- Job: a 14 mm square chuck key turns this piece, which turns a toothed ring inside the chuck.
- Lengths are radii from the spindle axis. Bearings in the iron body: 28 mm bore, 102 to 125; 13 mm bore, 42 to 54.
- Ring: 64 bevel teeth, module 2.75, 30° pressure angle, face 70 to 97. At 88 its pitch plane is 11 mm from this piece's axis and its tips are 9 mm from it; its tooth gaps are widened to 4.95 mm at the pitch plane, and their floors are 14.5 mm from the axis. From 54 to 60 a plain boss lies 9 mm from the axis.
- It goes in through the rim after the ring is in place.
- A 3.96 mm cross pin must hold it against 2.2 kN of outward thrust. The pin's centreline is at 109, 13.6 mm beside the axis.
- Torque: 180 N m in use, 320 N m rarely.
- The shop has no gear-generating machine.
- 4,000 a year.

An 11 mm pitch radius at module 2.75 means eight teeth. Everything has to pass the 28 mm bore, so the tooth tips run into the 27.94 mm journal and never stand above it. The gaps continue through the tapered neck, which lets the piece slide past the ring's teeth on its way in.

It is turned from 16MnCr5 bar. Without a gear generator, each gap is milled with a ball cutter, so the roots are round. Case-hardening follows, and then the journals are ground.

The socket is 14.15 mm square and 14 mm deep, over a 14.5 mm hole drilled to 18 mm that gives the broach room for its chips. The pin's groove, 4.1 mm wide and 23 mm at its root, lies just below the square. Torsion there at 320 N m is 320,000 / 2,010 mm³ = 160 MPa.

The part in CadQuery (millimetres):

```python
"""Pinion."""

from math import acos, cos, degrees, pi, radians, sin, tan
import cadquery as cq

PLAY = 0.06
ROOT_FILLET = 0.5  # loaded roots of hardened pieces
FRONT_CHAMFER = 1
MODULE = 2.75
PINION_TEETH = 8
SCROLL_TEETH = 64
PRESSURE = radians(30)
PINION_ADDENDUM = 2.8
PINION_TOOTH = 4.7
PITCH_R, CONE, TOE, HEEL = MODULE * PINION_TEETH / 2, MODULE * SCROLL_TEETH / 2, 70, 97
JOURNAL_D = 28
PINION_END = 125
SOCKET_MOUTH = 19
SOCKET, SOCKET_CORNER, SOCKET_DEPTH = 14.15, 1.5, 14  # for a 14 mm chuck key, DIN 79 square
SOCKET_DRILL, SOCKET_DRILL_DEPTH = 14.5, 18  # chip room for the broach
PILOT_D = 13
PILOT_END = 43
NECK_FROM, NECK_TO = 54.5, TOE - 1  # the gaps run on level through the neck, to pass the scroll's teeth
TIP_SLOPE = (PITCH_R + PINION_ADDENDUM) / CONE  # the tip cone runs into the journal
GROOVE_R, GROOVE_D, GROOVE_W = 109, 23, 4.1  # for the retaining screw, below the socket
ROOT_ROLL = 0.05  # radians of the involute that the round bottom of a gap replaces; it lies clear of the scroll's tips
RUNOUT_FROM, RUNOUT_TO, RUNOUT_RISE = HEEL + 1, 106, 4.8  # the cutter's way out of a gap
GAP_STATIONS = ((NECK_FROM, NECK_TO, 0), (NECK_TO, NECK_TO, 0), (RUNOUT_FROM, RUNOUT_FROM, 0), (RUNOUT_TO, RUNOUT_FROM, RUNOUT_RISE))


def polar(r, angle):
    return r * cos(radians(angle)), r * sin(radians(angle))


def gap_section():
    """A tooth gap at the cone distance: round root and an involute on each side."""
    base = PITCH_R * cos(PRESSURE)
    foot = pi / PINION_TEETH - PINION_TOOTH / 2 / PITCH_R - (tan(PRESSURE) - PRESSURE)
    last, lean = tan(acos(base / (JOURNAL_D / 2 + 0.5))), foot + ROOT_ROLL
    rolls = [ROOT_ROLL + k * (last - ROOT_ROLL) / 8 for k in range(9)]
    involute = [
        (base * (cos(foot + t) + t * sin(foot + t)), base * (sin(foot + t) - t * cos(foot + t)))
        for t in rolls
    ]
    opposite = [(x, -y) for x, y in reversed(involute)]
    bottom = base / cos(lean) - base * (tan(lean) - ROOT_ROLL)
    start, end = degrees(lean), degrees(foot + last)
    return (
        cq.Workplane("XY")
        .moveTo(*involute[0])
        .spline(involute[1:], tangents=[polar(1, start), polar(1, end)], scale=False, includeCurrent=True)
        .threePointArc((JOURNAL_D / 2 + 1, 0), opposite[0])
        .spline(opposite[1:], tangents=[polar(-1, -end), polar(-1, -start)], scale=False, includeCurrent=True)
        .threePointArc((bottom, 0), involute[0])
        .wire()
        .val()
    )


r, pilot = (JOURNAL_D - PLAY) / 2, (PILOT_D - PLAY) / 2
section = gap_section()
gap = cq.Workplane(
    obj=cq.Solid.makeLoft(
        [section.scale(size / CONE).translate(cq.Vector(rise, 0, z)) for z, size, rise in GAP_STATIONS],
        True,
    )
)

pinion = (
    cq.Workplane("XZ")
    .polyline([
        (0, PILOT_END),
        (pilot - FRONT_CHAMFER, PILOT_END),
        (pilot, PILOT_END + FRONT_CHAMFER),
        (pilot, NECK_FROM),
        (TIP_SLOPE * NECK_TO, NECK_TO),
        (r, r / TIP_SLOPE),
        (r, PINION_END - FRONT_CHAMFER),
        (r - FRONT_CHAMFER, PINION_END),
        (0, PINION_END),
    ])
    .close()
    .revolve(360, (0, 0, 0), (0, 1, 0))
)
groove = (
    cq.Workplane("XZ", origin=(r, 0, GROOVE_R))
    .placeSketch(cq.Sketch().rect(2 * r - GROOVE_D, GROOVE_W).vertices().fillet(ROOT_FILLET))
    .revolve(360, (-r, 0, 0), (-r, 1, 0))
)
pinion = pinion.cut(groove)
for k in range(PINION_TEETH):
    pinion = pinion.cut(gap.rotate((0, 0, 0), (0, 0, 1), k * 360 / PINION_TEETH))

socket = (
    cq.Workplane("XY", origin=(0, 0, PINION_END))
    .rect(SOCKET, SOCKET)
    .extrude(-SOCKET_DEPTH)
    .edges("|Z")
    .fillet(SOCKET_CORNER)
)
pinion = (
    pinion.faces(">Z")
    .workplane(origin=(0, 0, PINION_END))
    .cskHole(SOCKET_DRILL, SOCKET_MOUTH, 90, depth=SOCKET_DRILL_DEPTH)
    .cut(socket)
)

result = pinion
```
